Five launch pipes of an arrow-throwing robot tilt together on one cross member, which this is. Measure from the middle of its tilt axis, x to the right. Pivot bearings sit at x = ±487 mm, on round stubs made to suit the member's ends. A drive arc on the right-hand stub needs the space beyond x = 440. Pipe blocks, 32 mm wide, stand on top at x = -400, -200, 0, 200 and 400, and must keep their aim when refitted. A level arm bolts on top at x = 342. Each empty pipe weighs 0.10 kg, centred 214 mm ahead, with its tip at 448 mm. An arrow adds 0.107 kg at 438 mm. The drive turns the right end, with up to 20 N m. While the level arm holds it for loading, twist may lower no empty tip by more than 1.5 mm. One a year.

Twist decides the section, because the left pipe hangs 742 mm from the level arm. A closed square tube is stiff in torsion and gives the blocks a flat seat. At 20 × 20 × 1.5 mm the four empty pipes left of the arm, 0.21 N m each, lower the far tip by 0.7 mm. A 15 × 15 × 1 tube would give 2.3 mm and miss the limit. A jammed drive's 20 N m makes about 20 MPa of shear in the plain walls.

The tube runs from x = -478 to 440, sawn from 6063 and drilled in a jig. Each block gets two M3 screws from below. Their heads pass through 6.5 mm holes in the lower wall and bear on the upper one, so the tube isn't squeezed. Two 3 mm dowel holes per block keep its aim. They are reamed through block and tube together, with the five pipes held in a gauge.

Two 4.5 mm cross holes at each end take M4 bolts through the stubs, which back up the walls there.

The model, in CadQuery:

```python
"""Boom."""

import cadquery as cq


def both(*sizes):
    return [side * size for size in sizes for side in (-1, 1)]


BOOM = (20, 20, 1.5)
M3 = 3.4
M4 = 4.5
M3_HEAD = 6.5
PRESS = 0.01
EDGE_BREAK = 0.3  # filed by hand on the tube's square ends, inside and out
LANES = [200 * k for k in range(-2, 3)]
ROOT_SCREWS = both(10.5)
ROOT_DOWEL, ROOT_DOWELS = 3, [(-12.5, 6), (12.5, -6)]
LEVEL_X = 342
LEVEL_SPREAD = 11
LEVEL_BOLTS = [(LEVEL_X + x, y) for x in both(LEVEL_SPREAD) for y in both(5)]
BOOM_FROM, BOOM_TO, STUB_BOLTS, HUB_BOLTS = -478, 440, (-468, -448), (420, 432)


def make_boom():
    width, height, wall = BOOM
    roots = [(x + step, 0) for x in LANES for step in ROOT_SCREWS]
    dowels = [(lane + x, y) for lane in LANES for x, y in ROOT_DOWELS]
    bottom = cq.Workplane("XY", origin=(0, 0, -height / 2))
    side = cq.Workplane("XZ", origin=(0, width / 2, 0))
    return (
        cq.Workplane("YZ", origin=(BOOM_FROM, 0, 0))
        .rect(width, height)
        .rect(width - 2 * wall, height - 2 * wall)
        .extrude(BOOM_TO - BOOM_FROM)
        .faces("<X or >X")
        .edges()
        .chamfer(EDGE_BREAK)
        .copyWorkplane(bottom)
        .pushPoints(roots)
        .circle(M3 / 2)
        .cutBlind(height)
        .copyWorkplane(side)
        .pushPoints([(x, 0) for x in STUB_BOLTS + HUB_BOLTS])
        .circle(M4 / 2)
        .cutBlind(width)
        .copyWorkplane(bottom)
        .pushPoints(roots)
        .circle(M3_HEAD / 2)
        .cutBlind(height / 2)
        .copyWorkplane(bottom)
        .pushPoints(dowels)
        .circle((ROOT_DOWEL - PRESS) / 2)
        .cutBlind(height)
        .copyWorkplane(bottom)
        .pushPoints(LEVEL_BOLTS)
        .circle(M3 / 2)
        .cutBlind(height)
    )


result = make_boom()
```
